Fourteen uprights fill the front of each radiator cover, so we need 70,000 a year and cost counts. They let warm air out and keep legs off the radiator.

Heights start at the lower rail's top face; the upper rail's underside is 613 mm above it. The rails are 18 mm thick. For each upright, both rails have two 6 mm holes, 36 mm apart and 15.5 mm deep, 11 mm behind the rail's front. They take 30 mm dowels. The uprights stand at 96 mm pitch, and the gap between them should be 35 to 45 mm. They must not stick out in front of the rails or behind them, nor keep the rails from closing on the legs.

No shelf load is meant to pass through them. Allow for a knee pushing with 100 N at mid-height; the radiator is 55 mm behind. The air is warm and dry. The buyer paints or oils the front, which must show no fixings.

At 70,000 a year this has to be the simplest piece possible: a pine strip, moulded, crosscut and bored with two holes in each end. Both ends are alike, so it cannot be fitted upside down.

A width of 58 mm leaves a 38 mm gap. The thickness is 12 mm, which gives 3 mm of wood on either side of a 6 mm dowel and keeps the strip within the rails' 18 mm.

It is 612.5 mm long, 0.5 mm less than the opening, so the rails close on the legs and not on the slats. The end holes are 15.5 mm deep. With the same depth in the rail, a 30 mm dowel has 1 mm to spare. The dowels are shut in and need neither glue nor screws.

The knee gives 100 x 612.5 / 4 / 1392 = 11 MPa and bends the strip about 6 mm, well short of the radiator. The four long edges are eased to 1 mm.

CAD program (OpenSCAD, mm):

```openscad
// Slat, lying flat. x runs up it from mid-length, 306.25 mm above the lower rail's top face; its back is at z = 0.

$fn = 96;

HEIGHT = 840;
BOARD_W = 58;  // legs, rails and slats
SHELF_T = 15;  // shelf
SLAT_T = 12;
EDGE_R = 1;
FLOOR_GAP = 96;
SLAT_PLAY = 0.5;  // under the upper rail, so that no slat holds the rails apart
DOWEL_D = 6;
DOWEL_L = 30;
DOWEL_ROOM = 1;
DOWEL_SPREAD = 36;  // at the end of a rail or slat
LEG_L = HEIGHT - SHELF_T;
LOWER_Z = FLOOR_GAP + BOARD_W / 2;
UPPER_Z = LEG_L - BOARD_W / 2;
SLAT_L = UPPER_Z - LOWER_Z - BOARD_W - SLAT_PLAY;
DOWEL_PAIR = [-DOWEL_SPREAD / 2, DOWEL_SPREAD / 2];
SLAT_HOLE = (DOWEL_L + DOWEL_ROOM) / 2;  // as deep in the slat as in the rail
EPS = 0.01;

// Planed stock with its four long edges eased.
module board(length, width, thickness) {
    translate([0, 0, -thickness / 2])
        rotate([90, 0, 90])
            linear_extrude(height = length, center = true)
                offset(r = EDGE_R)
                    offset(delta = -EDGE_R)
                        square([width, thickness], center = true);
}

difference() {
    board(SLAT_L, BOARD_W, SLAT_T);
    for (end = [-1, 1], y = DOWEL_PAIR)
        translate([end * (SLAT_L / 2 - SLAT_HOLE), y, -SLAT_T / 2])
            rotate([0, end * 90, 0])
                cylinder(d = DOWEL_D, h = SLAT_HOLE + EPS);
}
```
